- Clamps a rubber dust skirt to the side of a floor sweeper, evenly along its length.
- The skirt is 342 mm long and 3 mm thick, and lies against a steel cover.
- Three M6 button-head screws, 127 mm apart, the middle one at the skirt's middle (datum). They pass through strip and skirt into nuts in the cover.
- The skirt's own holes are upright slots, 6.6 mm wide with 8 mm of travel: when the rubber wears, someone slackens the screws and lets it down.
- A swing arm passes 12 mm outside the skirt's outer face; the screw heads are 3.3 mm high.
- Wet shoes, grit and cleaning agents; 600 a year.

Screw heads alone would pucker the rubber and could pull through its slots. A stiff strip spreads their grip over the whole 342 mm.

It is laser cut from 2 mm S235 and zinc plated against damp and cleaning agents. With the 3.3 mm heads it stands 5.3 mm off the skirt, which leaves 6.7 mm to the arm.

The height of 20 mm leaves 6.7 mm of steel above and below each 6.6 mm hole, and the strip presses on the rubber on both sides of each slot. The holes are round, not slotted: the strip stays put while the skirt slides down behind it. They lie on the middle line, so the strip can go on either way up and either face out. Corners are rounded to 3 mm, so they don't cut the rubber or a hand.

The model, in build123d:

```python
"""Skirt strip."""

from build123d import *

CUT = Mode.SUBTRACT
CLEAR = {3: 3.4, 4: 4.5, 5: 5.5, 6: 6.6, 8: 9, 10: 11}  # clearance holes; tapped holes are drawn at the thread's size
SKIN_T = 2
COVER_Y = (508, 850)
CLAMP_W = 20
SKIRT_BOLTS = (552, 679, 806)


def holes(points, d):
    with Locations(*points):
        Circle(d / 2, mode=CUT)


def slot(a, b, width, mode=CUT):
    SlotCenterPoint(((a[0] + b[0]) / 2, (a[1] + b[1]) / 2), b, width, mode=mode)


SKIRT_Y = sum(COVER_Y) / 2
SKIRT_L = COVER_Y[1] - COVER_Y[0]
length = SKIRT_L
bolts = [y - SKIRT_Y for y in SKIRT_BOLTS]
z0 = -CLAMP_W / 2
z1 = CLAMP_W / 2
t = SKIN_T
travel = 0

with BuildPart() as strip:
    with BuildSketch():
        with Locations((0, (z0 + z1) / 2)):
            RectangleRounded(length, z1 - z0, 3)
        for x in bolts:
            slot((x, 0), (x, travel), CLEAR[6]) if travel else holes([(x, 0)], CLEAR[6])
    extrude(amount=t)

result = strip.part
```
